Design the cover that closes the rear end of a crawling robot's hull against dust, drips and rubble. In mm, x rearward from mid-wheelbase and z up from the floor, it fits two side plates whose outer faces are 96 apart and which are 6 thick. Their lower edge is at z 13 as far as x 123, then rises on a 37 radius to (160, 50) and turns forward on a 56 radius about (104, 50). Each has an M3 thread from below at x 115, y ±45. The top plate's underside is at z 103, with M3 screws coming down at x 155, y ±28. The belly plate, 1.5 thick, lies against their lower edge from below and ends at x 107.4. On the belly plate lies a foam strip, x 99 to 108, 84 wide and 3 thick, to be squeezed to 2. The moving tracks begin 57 from the centre plane. 100 are needed a year.

A curved, closed shell with a lip and bosses would need a costly tool for 100 pieces a year. I have it sintered in PA12, smoothed and painted, with walls of 2.5 mm.

The skin follows the side plates' lower edge round the 37 mm radius and then stands straight up to the top plate. The plates curve forward above z 50, so 2.5 mm cheeks fill the gaps between their edges and the straight back. The cover stays as wide as the hull, 96 mm.

At the front a lip rides up over the belly plate and presses the foam to 2 mm. Its tip is raised by 1.3 mm over the first 3 mm, so that it slides onto the strip and doesn't roll it up. Two clearance holes below take the screws into the side plates. Under the top plate two blocks, 11 x 9 x 8 mm, give heat-set M3 inserts enough plastic round them.

The model, in FreeCAD:

```python
"""Tail."""

import math
import FreeCAD as App
import Part
from FreeCAD import Vector

CLEAR = {2: 2.4, 3: 3.4, 4: 4.5}
UP = Vector(0, 0, 1)
DOWN = Vector(0, 0, -1)
PAIR = (-1, 1)


def at(points, z):
    return [(x, y, z) for x, y in points]


HULL_Y, PLATE_T = 48, 6
HULL_IN = HULL_Y - PLATE_T
FLOOR_Z = 13
ROOF_Z = 103
WALL = 2.5  # of all covers
BROW_X, BROW_R, CHIN_X, CHIN_R, END_Z = 104, 56, 123, 37, 50  # the two arcs of each end of a side plate
BELLY_X = 108
BELLY_SEAL, BELLY_LIP = (9, 2 * HULL_IN, 3), 2  # the foam strip on the belly plate (along x, along y, thickness), and the height to which the lip squeezes it
END_SCREW_X = 115
TAIL_SCREWS = [(155, s * 28) for s in PAIR]
SEAM = 0.4  # between the lip and each side plate


def plain(points, along, d, depth):
    """Clearance holes for screws of size d."""
    return [Part.makeCylinder(CLEAR[d] / 2, depth, Vector(*p), along) for p in points]


def inserts(points, along, depth=5.5):
    """Holes for M3 heat-set inserts."""
    return [Part.makeCylinder(2, depth, Vector(*p), along) for p in points]


def line(a, b):
    return Part.LineSegment(Vector(a[0], 0, a[1]), Vector(b[0], 0, b[1])).toShape()


def arc(x, z, r, start, end):
    """An arc in the XZ plane about (x, z), with angles in radians from +x towards +z."""
    angles = start, (start + end) / 2, end
    return Part.Arc(*[Vector(x + r * math.cos(a), 0, z + r * math.sin(a)) for a in angles]).toShape()


def slab(edges, y, width):
    """Extrudes a closed outline in the XZ plane from y to y + width."""
    face = Part.Face(Part.Wire(edges))
    face.translate(Vector(0, y, 0))
    return face.extrude(Vector(0, width, 0))


def belly_lip(s):
    """The lip that rides up onto the foam strip; s = 1 is the rear end of the hull, -1 would mirror it to the front."""
    tip, root, under = BELLY_X - BELLY_SEAL[0] - 3, BELLY_X + WALL, FLOOR_Z + BELLY_LIP
    points = [(BELLY_X, FLOOR_Z - 1), (root, FLOOR_Z - 1), (root, under + WALL), (tip, under + WALL), (tip, under + 1.3), (tip + 3, under), (BELLY_X, under)]
    points = [(s * x, z) for x, z in points]
    edges = [line(a, b) for a, b in zip(points, points[1:] + points[:1])]
    return slab(edges, -(HULL_IN - SEAM), 2 * (HULL_IN - SEAM))


def end_screw_holes(s):
    return plain([(s * END_SCREW_X, t * (HULL_Y - PLATE_T / 2), FLOOR_Z - WALL) for t in PAIR], UP, 3, WALL)


def tail_skin():
    """The floor, the chin and the rear wall, over the full width."""
    inner, outer = CHIN_X + CHIN_R, CHIN_X + CHIN_R + WALL
    low = FLOOR_Z - WALL
    return slab([
        line((BELLY_X, low), (CHIN_X, low)),
        arc(CHIN_X, END_Z, CHIN_R + WALL, -math.pi / 2, 0),
        line((outer, END_Z), (outer, ROOF_Z)),
        line((outer, ROOF_Z), (inner, ROOF_Z)),
        line((inner, ROOF_Z), (inner, END_Z)),
        arc(CHIN_X, END_Z, CHIN_R, 0, -math.pi / 2),
        line((CHIN_X, FLOOR_Z), (BELLY_X, FLOOR_Z)),
        line((BELLY_X, FLOOR_Z), (BELLY_X, low)),
    ], -HULL_Y, 2 * HULL_Y)


def tail_cheek(y):
    """A side wall between the brow of the hull and the rear wall."""
    rear = CHIN_X + CHIN_R
    top = math.asin((ROOF_Z - END_Z) / BROW_R)
    brow = BROW_X + BROW_R * math.cos(top)
    return slab([
        arc(BROW_X, END_Z, BROW_R, 0, top),
        line((brow, ROOF_Z), (rear, ROOF_Z)),
        line((rear, ROOF_Z), (rear, END_Z)),
    ], y, WALL)


cheeks = [tail_cheek(y) for y in (-HULL_Y, HULL_Y - WALL)]
blocks = [Part.makeBox(11, 9, 8, Vector(x + 1 - 11 / 2, y - 9 / 2, ROOF_Z - 8)) for x, y in TAIL_SCREWS]
tail = tail_skin().multiFuse(cheeks + blocks + [belly_lip(1)]).removeSplitter()
tail = tail.cut(end_screw_holes(1) + inserts(at(TAIL_SCREWS, ROOF_Z), DOWN))

result = max(tail.Solids, key=lambda s: s.Volume)
Part.show(result)
```
